Milk mix that gets past a freezer's shaft seal drips from a 6 mm hole, and something must catch it before it reaches the machine's base. The hole points down from the underside of a neck 52 mm above that base, 18 mm behind the freezer's casing. The drive's mounting plate stands 28 mm behind the casing, so the catcher must fit between the two. Two screw heads stand 4.4 mm out of the plate into this gap, 40 mm above the base. Seen from the front, a refrigerant pipe crosses the gap on the right, 21 mm above the base, and on the left an earth terminal stands 5.6 mm high on the base. An attendant takes it out to empty and wash it. Leaks are a few drops a day while the seal is sound. The maker needs 200 a year.

The space is a slot 28 mm deep, so the pan is long and narrow: 80 × 24 × 30 mm. It stands loose on the base, 22 mm below the neck but only 10 mm below the screw heads, which leave 23.6 mm of the slot and so stop it. Those 10 mm are enough to lift it over the earth terminal and draw it out to the left; on the right the pipe bars its way.

Acetal takes up no milk and stands washing. A block is sawn from bar, and one pocket is milled into it, 74 × 18 mm with round ends, which an ordinary end mill leaves and a finger can wipe. Walls and floor are 3 mm. The pocket holds about 34 ml (1,262 mm² × 27 mm), many days of drops. A folded tray would need its corners welded tight, and a mould wouldn't pay at 200 a year.

The model, in CadQuery:

```python
"""Drip pan. The origin is the middle of its underside, on the base, 15 mm behind the casing and 3 mm in front of the leak hole's axis."""

import cadquery as cq

DRIP_PAN = (80, 24, 30)

# under the leak hole
pan = (
    cq.Workplane("XY")
    .box(*DRIP_PAN, centered=(True, True, False))
    .cut(
        cq.Workplane("XY")
        .workplane(offset=3)
        .slot2D(DRIP_PAN[0] - 6, DRIP_PAN[1] - 6)
        .extrude(DRIP_PAN[2] - 3)
    )
)

result = pan
```
